In a robot's tower, a controller board sits between the lift column and an outer cover. Design the wall that closes this space toward the passage where the arm moves. Origin: the tower's axis, at deck height.
- Column: a flat face at x = −78.5, from y = −62 to −26, with six M3 threads at y = −48.
- Cover: its inner face lies at y = −111.2, with six 4.5 mm holes at x = −86. It is screwed on from outside, last of all, when nobody can reach behind it.
- Both rows stand at heights of 21.5 mm and every 126 mm above.
- The wall carries half the 1 kg cover, 5 N.
- The gripper passes at x = −71.5; keep 3 mm clear of it, screw heads included. The lift carriage runs between y = −25 and 25.
- Ceiling: 672 mm.
- Splashes and 70% alcohol reach it.
- Yearly need: 200.

Two faces at right angles have to be joined, and the load is tiny, so one folded sheet does it: a wall along the passage and a 16.5 mm flange behind the cover's edge. It is laser-cut from 1.5 mm 5052-H32, which folds to an inside radius of 1.5 mm, and is powder-coated against alcohol.

The wall lies on the column's face, so its outside is at x = −77. Button heads 1.65 mm high still leave 3.9 mm to the gripper. It ends at y = −37, 12 mm short of the lift carriage.

M4 threads would get only two turns in this sheet, and loose nuts can't be held once the cover is on. The flange therefore has six 5.4 mm holes for clinch nuts. They end 3.3 mm before the bend, so folding doesn't distort them.

A height of 671 mm leaves 0.5 mm at deck and ceiling. The foot has a notch 1.5 mm high at the folded corner.

The part in CadQuery (millimetres):

```python
"""Front panel."""

import math
import cadquery as cq

PASSAGE = 77
COLUMN_H = 672
SHEET = 1.5
SHELL_AT = (-66, -8.5)
SHELL_R = 108
SHELL_ARC = 73.5
SHELL_FLAT = 2
SHELL_HALF = (SHELL_R - 2 * SHEET) * math.sin(math.radians(SHELL_ARC)) + SHELL_FLAT * math.cos(math.radians(SHELL_ARC)) + 2 * SHEET
EDGE_X, EDGE_Z, FLANGE_X, PANEL_EDGE, PANEL_Y = -86, [21.5 + 126 * k for k in range(6)], -93.5, -37, -48
FOOT_NOTCH = (13, 1.5)  # where shells and panels meet on the deck

PANEL_HOLES = [(PANEL_Y, z) for z in EDGE_Z]
EDGE_HOLES = [(EDGE_X, z) for z in EDGE_Z]
EDGE = SHELL_AT[1] - SHELL_HALF + SHEET  # the panels' flanges lie inside the shell's

sheet = (
    cq.Workplane("XY", origin=(0, 0, 0.5))
    .moveTo(FLANGE_X, EDGE)
    .lineTo(-PASSAGE - 2 * SHEET, EDGE)
    .tangentArcPoint((-PASSAGE, EDGE + 2 * SHEET), relative=False)
    .lineTo(-PASSAGE, PANEL_EDGE)
    .lineTo(-PASSAGE - SHEET, PANEL_EDGE)
    .lineTo(-PASSAGE - SHEET, EDGE + 2 * SHEET)
    .tangentArcPoint((-PASSAGE - 2 * SHEET, EDGE + SHEET), relative=False)
    .lineTo(FLANGE_X, EDGE + SHEET)
    .close()
    .extrude(COLUMN_H - 1)
)

edge_holes = cq.Workplane("XZ", origin=(0, EDGE, 0)).pushPoints(EDGE_HOLES).circle(5.4 / 2).extrude(-SHEET)
lip_holes = cq.Workplane("YZ", origin=(-PASSAGE, 0, 0)).pushPoints(PANEL_HOLES).circle(3.4 / 2).extrude(-SHEET)
notch = cq.Workplane("XY", origin=(FLANGE_X, EDGE, 0)).box(
    -PASSAGE - FLANGE_X, 2 * FOOT_NOTCH[0], 0.5 + FOOT_NOTCH[1], centered=(False, True, False)
)

result = sheet.cut(edge_holes).cut(lip_holes).cut(notch)
```
